Each shoe of a toy robot hides a wheel drive and is closed from the side. Design the right shoe's inner half; 100,000 a year.

Millimetres from the floor under the robot's middle: x outward, y back, z up.
- Outer half: meets this one on an upright plane through x 22.4, y 0, turned 7.4° toes outward. Its lip, 0.9 high and 1 to 1.8 under the outer skin, enters this half; over the front screw it is notched, to clear a tube of 6.4 round that screw. Two 2 × 7 screws go through this half into it at (y −22.5, z 20.4) and (y 29, z 15).
- Leg: floor from z 27 to 28.8, with a hole 9.2 wide and 10.2 long at x 22.4, y 0; its sides close in by 3° to 8.7 at the front and rear ends. Two motor wires pass.
- Gearcase: a 4.3 hub on the axle's line (y −17.3, z 9), from x 17 to 14.5. The motor's end is at x 7.4, y 3, z 13.3. The motor's seat reaches from x 17 to 13.3, its underside at y 4.5, z 6.3.
- Heel wheel: 12 across, hub 4.4 long, bore 3.36, centre (24.6, 27, 6). The outer half has a 3.2 hole for its pin from x 27, and a window in its sole from the seam to x 27, 12.8 long there and widening by 3° a side toward the seam.
- The drive wheel and the gearcase's belly reach through the sole.
- A child pulls the foot with 70 N; the robot may pitch onto its toes.

Everything this half holds points sideways, so a mould that opens sideways forms it all without slides. The ABS wall is 1.8 mm.

One post takes the gearcase's hub, a peg backs the motor's end, and a rib under the motor's seat is the case's third point. A 3 mm pin for the heel wheel stands on its own post and runs 2 mm into the outer half, so it is held at both ends. A tongue of the sole closes the gap beside that wheel.

Half of the ankle is here: a hollow post whose flanges, 2 mm wide, lie on the leg's floor in front and behind. With the other half it carries 70 N; the 1.8 mm walls see 35 × 1.95/(8.6 × 1.8²/6) = 15 MPa in bending, plus 2 MPa of direct pull.

The screws' heads sink into wells. Half a pad under the toe, 1 mm off the floor, catches the robot when it pitches forward.

The part in CadQuery (millimetres):

```python
"""Shoe inner right. Drawn with x outward, then mirrored: in the result, outward is -x."""

import math
import cadquery as cq

DRAFT, PIN_DRAFT, SHUT_OFF = 1, 0.8, 3  # degrees; the last where the mould's halves shut on each other
WALL = 1.8  # the shoe, and the leg's floor
PLAY = 0.1
LIP_H, LIP_WALL = 0.9, 0.9  # lap joint along the seams
CLEAR_D = 2.2
WELL_D, WELL_TUBE_D, WELL_FLOOR = 4.2, 6.4, 1.3
SHOE = ((22, 3, 10.5), (18, 15.5, 38, 39, 10.2, 17.5), (2.8, 3.2), (2.4, 2.9), (3.6, 2.45), (3.1, 3.7), 0.13)
HIP_Z = 27
FLANGE_T = 2
SOLE_Z, SHOE_DRAFT = 1.6, 2
TOE_PAD, TOE_PAD_W, TOE_PAD_DRAFT = [(-24, 1), (-32, 1, 2), (-34.9, 5.6), (-24, 5.6)], 13, 9  # it catches the robot when the kick pitches it forward
HEEL_X = 24.6
HEEL_Y = 27
HEEL_D = 12
HEEL_PIN_D = 3
HEEL_PIN_ENTRY = 2
HEEL_HUB_D = 5.4
HEEL_ROOM = 4.8
ANKLE_X, ANKLE_W, ANKLE_L, ANKLE_FLANGE = 22.4, 9, 10, 2  # keyed post inside the leg
SHOE_SCREWS = [(-22.5, 20.4), (29, 15)]  # y, z
TOE_CAP = [(-16.8, 27.5), (-22, 22.4), (-27.6, 16.5), (-30.3, 10.6), (-32, 8.6), (-37, 8)]
INSTEP = [(-6, 15.5), (-7.5, 13), (-10.7, 9.5), (-16.2, 6.8), (-22.5, 5.6), (-28, 5.2)]  # a line on the inner side
TOE_MARKS, GROOVE_W, GROOVE_DEPTH = (15.5, 11), 0.6, 0.3
TYRE_D = 18
TYRE_W = 5
GEARBOX, GEARBOX_TILT = (18.3, -17.3, TYRE_D / 2), 12
MODULE = 0.4
PINION_TEETH = 8
WHEEL_TEETH = 26
OUTPUT_TEETH = 28
SECOND_X = MODULE * (PINION_TEETH + OUTPUT_TEETH) / 2
FIRST_X = SECOND_X + MODULE * (PINION_TEETH + WHEEL_TEETH) / 2
MOTOR_X = FIRST_X + MODULE * (PINION_TEETH + WHEEL_TEETH) / 2
FACE_W = 1.5
OUTPUT_W = 4
OUTPUT_Z = 0.7
FIRST_Z = 5
GEAR_GAP = 0.8
SECOND_WHEEL_Z = OUTPUT_Z + OUTPUT_W + GEAR_GAP
FIRST_WHEEL_Z = SECOND_WHEEL_Z + FACE_W + GEAR_GAP
CASE_DEPTH = FIRST_WHEEL_Z + FACE_W + 2 * PLAY
CASE_WALL = 1.25
HUB_D = 4.4
WHEEL_Z = CASE_DEPTH + 1.6
MOTOR_W = 12
MOTOR_L = 15
MOTOR_Z = FIRST_Z - 0.3
X, Z = cq.Vector(1, 0, 0), cq.Vector(0, 0, 1)


def pebble(form, inset=0.0):
    """A sculpted body, lofted through evenly spaced sections; inset gives the same body so far under its skin."""
    centre, radii, plan, side_fall, front_fall, back_fall, lean = form
    left, right, front, back, down, up = (r - inset for r in radii)

    def level(t):
        return t * (up if t > 0 else down), *((1 - abs(t) ** n[t > 0]) ** (1 / n[t > 0]) for n in (side_fall, front_fall, back_fall))

    fine = [v for k in range(1, 1000) if min((v := level(math.sin(math.pi / 2 * math.sin(math.pi * (k / 1000 - 0.5)))))[1:]) > 0.22]
    reach = (1, (left + right) * 0.35, front / 2, back / 2)
    run = [0]
    for a, b in zip(fine, fine[1:]):
        run.append(run[-1] + math.hypot(*(r * (q - p) for r, p, q in zip(reach, a, b))))
    sections = []
    for k in range(25):
        z, wide, fore, aft = next((v for v, way in zip(fine, run) if way >= run[-1] * k / 24), fine[-1])
        points = []
        for j in range(3, 31):
            c, s = math.cos(j * math.tau / 28), math.sin(j * math.tau / 28)
            r = (abs(c) ** plan[s > 0] + abs(s) ** plan[s > 0]) ** (-1 / plan[s > 0])
            y = r * s * (back * aft if s > 0 else front * fore)
            points.append(cq.Vector(*centre) + cq.Vector(r * c * (right if c > 0 else left) * wide - lean * y, y, z))
        sections.append(cq.Wire.assembleEdges([cq.Edge.makeSpline(points, periodic=True, parameters=list(range(29)))]))
    return cq.Workplane(obj=cq.Solid.makeLoft(sections))


def slab(plane, x0, x1, y0, y1, depth, taper):
    """An oblong on a parting plane, drawn out to both sides with draft."""
    return (
        cq.Workplane(plane)
        .center((x0 + x1) / 2, (y0 + y1) / 2)
        .rect(x1 - x0, y1 - y0)
        .extrude(depth, taper=taper)
        .mirror(plane.zDir, plane.origin, union=True)
    )


def rod(start, way, d, length, taper=0.0):
    """A round boss or pin of diameter d at its start, which widens by its draft."""
    if not taper:
        return cq.Workplane(obj=cq.Solid.makeCylinder(d / 2, length, start, way))
    return cq.Workplane(obj=cq.Solid.makeCone(d / 2, d / 2 + length * math.tan(math.radians(taper)), length, start, way))


def beyond(plane, past=0.0):
    """All that lies further than past along the plane's normal."""
    return cq.Workplane(plane).workplane(offset=past).box(400, 400, 200, centered=(True, True, False))


def lapped(body, seam):
    """The half of a hollow body behind the seam plane, with the rebate of the lap joint."""
    return (
        body(0)
        .cut(beyond(seam))
        .cut(beyond(seam, -LIP_H - PLAY).intersect(body(LIP_WALL)))
        .cut(body(WALL))
    )


def lead_in(mouth, way, d, size=0.3):
    """The chamfer at the mouth of a bore that runs along way."""
    return rod(mouth, way, d + 2 * size, size + 0.05, -45)


def well_tube(joint, way, length=30):
    return rod(joint, way, WELL_TUBE_D, length, PIN_DRAFT)


def well(joint, way, length=30):
    return rod(joint + way * WELL_FLOOR, way, WELL_D, length, PIN_DRAFT).union(rod(joint - way, way, CLEAR_D, 3))


def seam_x(y):
    return SHOE[0][0] - SHOE[-1] * (y - SHOE[0][1])


SHOE_MIDDLE = cq.Plane((seam_x(0), 0, 0), (-SHOE[-1], 1, 0), (1, SHOE[-1], 0))
SHOE_INNER_SEAM = SHOE_MIDDLE
ANKLE_MIDDLE = cq.Plane.named("YZ", (ANKLE_X, 0, 0))
TILT = math.radians(GEARBOX_TILT)
GEARBOX_PLACE = cq.Plane(GEARBOX, (0, math.cos(TILT), math.sin(TILT)), (1, 0, 0))
GROOVE_BED = pebble(SHOE, GROOVE_DEPTH)


def shoe_body(inset):
    return pebble(SHOE, inset).intersect(slab(SHOE_MIDDLE, -50, 50, SOLE_Z + inset, HIP_Z - inset, 25, SHOE_DRAFT))


def ankle_post():
    under, half = HIP_Z + WALL + PLAY, ANKLE_L / 2
    top, wide = under + FLANGE_T, half + ANKLE_FLANGE
    key = slab(cq.Plane.named("XZ"), ANKLE_X - ANKLE_W / 2, ANKLE_X + ANKLE_W / 2, 0, 2 * HIP_Z, ANKLE_L, SHUT_OFF)
    return (
        slab(ANKLE_MIDDLE, -half, half, HIP_Z - 1, top, ANKLE_W, DRAFT)
        .union(slab(ANKLE_MIDDLE, -wide, wide, under, top, ANKLE_W, DRAFT))
        .intersect(key)
    )


def toe_pad():
    """The inner half of the pad, up to the shoe's middle."""
    start, (x, z, radius), front, back = TOE_PAD
    turn = math.atan2(front[1] - z, x - front[0])
    setback = radius * math.tan(turn / 2)
    return (
        cq.Workplane(SHOE_MIDDLE)
        .moveTo(*start)
        .lineTo(x + setback, z)
        .tangentArcPoint((x - setback * math.cos(turn), z + setback * math.sin(turn)), relative=False)
        .lineTo(*front)
        .lineTo(*back)
        .close()
        .extrude(-TOE_PAD_W / 2, taper=TOE_PAD_DRAFT)
    )


def ankle_way():
    return slab(ANKLE_MIDDLE, 1.8 - ANKLE_L / 2, ANKLE_L / 2 - 1.8, HIP_Z - 3, HIP_Z + 5, ANKLE_W / 2 - 1.4, SHUT_OFF)


def sole_window():
    """For the gearcase's belly and the wheel."""
    y, inner, outer = GEARBOX[1], GEARBOX[0] - CASE_WALL - 0.4, GEARBOX[0] + WHEEL_Z + TYRE_W + 0.8
    corners = [(inner, y - 6), (seam_x(y - 10) - 1.3, y - 10.1), (outer, y - 9.5), (outer, y + 9.6), (seam_x(y + 10) - 1.3, y + 10.4), (inner, y + 10.2)]
    return cq.Workplane("XY", origin=(0, 0, -1)).polyline(corners).close().extrude(7.5)


def heel_window(grow, end):
    half, lean = HEEL_D / 2 + 0.4 + grow, math.tan(math.radians(SHUT_OFF))
    sides = [[(x, HEEL_Y + s * (half + lean * (HEEL_X + HEEL_ROOM / 2 - x))) for x in (seam_x(HEEL_Y + s * half) - 1.3, end)[::s]] for s in (-1, 1)]
    return cq.Workplane("XY", origin=(0, 0, -1)).polyline(sides[0] + sides[1]).close().extrude(7.5)


def heel_post(width, length=24):
    """It stands on the sole, on the inner side of the heel wheel; drawn from its wide end."""
    grow = length * math.tan(math.radians(PIN_DRAFT))
    r, top = width / 2 + grow, (HEEL_D + HEEL_HUB_D) / 2 + grow
    shoulder = top - (r - 0.2)
    return (
        cq.Workplane("YZ", origin=(HEEL_X - HEEL_ROOM / 2 - length, 0, 0))
        .moveTo(HEEL_Y - r, -grow)
        .lineTo(HEEL_Y + r, -grow)
        .lineTo(HEEL_Y + r, shoulder)
        .tangentArcPoint((HEEL_Y + 0.2, top), relative=False)
        .lineTo(HEEL_Y - 0.2, top)
        .tangentArcPoint((HEEL_Y - r, shoulder), relative=False)
        .close()
        .extrude(length, taper=PIN_DRAFT)
    )


def strip(one, other):
    """The strip between two curves through (y, z), drawn across the shoe."""
    return (
        cq.Workplane("YZ")
        .spline(one)
        .lineTo(*other[-1])
        .spline(other[-2::-1], includeCurrent=True)
        .close()
        .extrude(45)
    )


def side_line(points):
    """A strip of a groove's width along a curve through (y, z), drawn across the shoe."""
    middle = cq.Edge.makeSpline([cq.Vector(*p) for p in points])
    rims = []
    for shift in (-GROOVE_W / 2, GROOVE_W / 2):
        rim = [middle.positionAt(k / 8) + middle.tangentAt(k / 8).cross(Z) * shift for k in range(9)]
        rims.append([(p.x, p.y) for p in rim])
    return strip(*rims)


def toe_cap():
    return strip(*(
        [(y + shift * 0.8, z - shift * 0.8) for y, z in TOE_CAP[:4]] + [(y + shift * 0.4, z - shift) for y, z in TOE_CAP[4:]]
        for shift in (-GROOVE_W / 2, GROOVE_W / 2)
    ))


def engraved(half, groove):
    """Grooves stop short of the lap joint."""
    return half.cut(groove.cut(GROOVE_BED).cut(beyond(SHOE_INNER_SEAM, -LIP_H - 1)))


def shoe_half(seam):
    outside = ankle_post().union(toe_pad()).cut(beyond(seam)).cut(shoe_body(0.6))
    half = lapped(shoe_body, seam)
    marks = [cq.Workplane("XY", origin=(seam_x(-34), -36.25, z)).box(24, 7.5, GROOVE_W) for z in TOE_MARKS]
    for groove in (toe_cap(), *marks):
        half = engraved(half, groove)
    return (
        half.union(outside)
        .cut(ankle_way())  # for the wires
        .cut(sole_window())
    )


def hub_socket(x, z, way):
    """A post of the shoe that takes a hub of the gearcase; way points along the axle, away from the case."""
    axle = GEARBOX_PLACE.zDir * way
    mouth = GEARBOX_PLACE.toWorldCoords((x, 0, z))
    bore = rod(mouth - axle, axle, HUB_D + PLAY + 0.05, 15, -PIN_DRAFT).union(lead_in(mouth, axle, HUB_D + PLAY))
    return rod(mouth, axle, HUB_D + 2.2, 20, PIN_DRAFT), bore.intersect(shoe_body(WALL + 0.2))


def motor_saddle(length=18):
    """Drawn from its wide end."""
    grow = length * math.tan(math.radians(PIN_DRAFT))
    near, far = MOTOR_W / 2 + CASE_WALL + PLAY / 2, 14
    return (
        cq.Workplane(GEARBOX_PLACE)
        .workplane(offset=-CASE_WALL - 0.45 - length)
        .center(MOTOR_X, -(near + far) / 2)
        .rect(1.2 + 2 * grow, far - near + 2 * grow)
        .extrude(length, taper=PIN_DRAFT)
    )


def heel_pin():
    tip = HEEL_ROOM + HEEL_PIN_ENTRY
    return (
        cq.Workplane("XY", origin=(HEEL_X - HEEL_ROOM / 2, HEEL_Y, HEEL_D / 2))
        .polyline([(-0.5, 0), (-0.5, HEEL_PIN_D / 2 + 0.07), (tip - 0.5, HEEL_PIN_D / 2), (tip, HEEL_PIN_D / 2 - 0.3), (tip, 0)])
        .close()
        .revolve(360, (0, 0, 0), (1, 0, 0))
    )


def make_shoe_inner_left():
    inside = shoe_body(WALL - 0.4)
    post, socket = hub_socket(0, -CASE_WALL, -1)
    half = engraved(shoe_half(SHOE_INNER_SEAM), side_line(INSTEP))
    half = half.union(post.intersect(inside)).cut(socket)
    motor_back = GEARBOX_PLACE.toWorldCoords((MOTOR_X, 0, MOTOR_Z - MOTOR_L - 0.6))
    half = half.union(rod(motor_back, -X, 2.6, 5, 3).intersect(inside))  # backs the motor
    half = half.union(motor_saddle().intersect(inside))  # under the motor's seat: the gearcase's third point
    sole = slab(SHOE_MIDDLE, -50, 50, SOLE_Z, SOLE_Z + WALL, 10, SHOE_DRAFT)
    half = half.union(heel_window(-0.2, HEEL_X - HEEL_ROOM / 2 - PLAY).intersect(sole))  # a tongue that shuts the window beside the heel wheel
    half = half.union(heel_post(HEEL_PIN_D + 0.3).intersect(inside))
    half = half.union(heel_pin())  # the heel wheel's pin
    for y, z in SHOE_SCREWS:
        joint = cq.Vector(seam_x(y), y, z)
        half = half.union(well_tube(joint, -X).intersect(inside)).cut(well(joint, -X))
    return half


part = make_shoe_inner_left()

result = part.mirror("YZ")
```
